In a battery, a row of cells ends at a bolted terminal. This part carries the current from the last cell's pole to that terminal while the cells slowly swell.

Datum: centre of the pole's top face, x toward the terminal.

- Pole: plain aluminium, 16 mm in diameter, no thread. A welding camera must be able to find its centre.
- Terminal: an M6 bolt at x = 39 mm. Its nut's flange, 14.2 mm across, lies level with the pole. A copper bar 16 mm wide lies on top, painted orange but bare where it is clamped.
- Current: 63 A continuous.
- The pole may move 1.75 mm relative to the terminal over the battery's life, and must see less than 250 N.
- Room: 32 mm wide, 13 mm above the pole's face, nothing below it.
- A small sensing fuse needs a flat place beside the pole, 4 to 10 mm from its centre.
- Yearly need: 160,000.

A flat strip would pass the swelling straight to the pole, so the strip rises in a loop between its two ends. The loop stands 11.5 mm high over all, under the 13 mm limit, with legs 10 mm long on their middle line.

Soft 1350 aluminium yields there early. Even at 80 MPa, the plastic moment is 80 x 26 x 1.5² / 4 = 1.17 N m, and the force 2 x 1.17 N m / 10 mm = 234 N. Repeated movement is still to be tested.

The strip is 26 x 1.5 mm: 63 A / 39 mm² = 1.6 A/mm². Aluminium also welds directly to the aluminium pole, where a 3 mm hole shows the camera the centre. The far end has a 6.4 mm hole, and is nickel plated against the bare copper; the welded end stays bare.

One thickness and parallel bends suit a progressive die, which pierces, notches and forms the loop at 160,000 a year.

CAD program (build123d, mm):

```python
"""End tab. From the last pole of a tier, at the origin, to its M6 terminal. Its soft loop gives the 1.75 that half a row may swell, with under 250 N."""

from build123d import *

CELLS = 8
CELL_T = 50
SEPARATOR_T = 1
END_PAD_SET = 5
CELL_PITCH = CELL_T + SEPARATOR_T
CELL_X = [(k - (CELLS - 1) / 2) * CELL_PITCH for k in range(CELLS)]
ROW_L = CELLS * CELL_PITCH - SEPARATOR_T  # cells are graded so that a row is within 1 of this
END_T = 18
END_X = ROW_L / 2 + END_PAD_SET + END_T / 2
BUSBAR_T = 1.5
BUSBAR_END = 13
END_TAB_W = 26
LOOP_X, LOOP_W, LOOP_H = 20, 7, 10  # an end tab's loop, from its pole
LUG_HOLE = 6.4
SIDES = (-1, 1)


def outline(*points):
    """A closed polygon that faces +z, whichever way round its points run."""
    turn = sum(a[0] * b[1] - b[0] * a[1] for a, b in zip(points, points[1:] + points[:1]))
    with BuildSketch() as shape:
        Polygon(*(points if turn > 0 else points[::-1]), align=None)
    return shape.sketch


def folded(points, t):
    """Section of sheet t thick along a middle line, bent to an inner radius of t."""
    line = [Vector(*p) for p in points]
    ways = [(b - a).normalized() for a, b in zip(line, line[1:])]
    left, right, bends = [], [], []
    for p, a, b in zip(line, ways[:1] + ways, ways + ways[-1:]):
        out = Vector(-a.Y - b.Y, a.X + b.X) * (t / 2 / (1 + a.dot(b)))
        left.append(p + out)
        right.append(p - out)
        if abs(turn := a.cross(b).Z) > 1e-6:
            bends += [(p + out, t if turn > 0 else 2 * t), (p - out, 2 * t if turn > 0 else t)]
    with BuildSketch() as section:
        add(outline(*[(p.X, p.Y) for p in right + left[::-1]]))
        for corner, r in bends:
            fillet(section.vertices().sort_by_distance(corner)[0], r)
    return section.sketch


span, z = END_X - CELL_X[-1], BUSBAR_T / 2
near, far = (LOOP_X + s * LOOP_W / 2 for s in SIDES)
with BuildPart() as part:
    with BuildSketch(Plane.XZ):
        add(folded([(-BUSBAR_END, z), (near, z), (near, z + LOOP_H), (far, z + LOOP_H), (far, z), (span + END_T / 2, z)], BUSBAR_T))
    extrude(amount=END_TAB_W / 2, both=True)
    ends = part.edges().filter_by(Axis.Z).group_by(Axis.X)
    fillet(ends[0] + ends[-1], 3)
    Hole(1.5)
    with Locations((span, 0)):
        Hole(LUG_HOLE / 2)

result = part.part
```
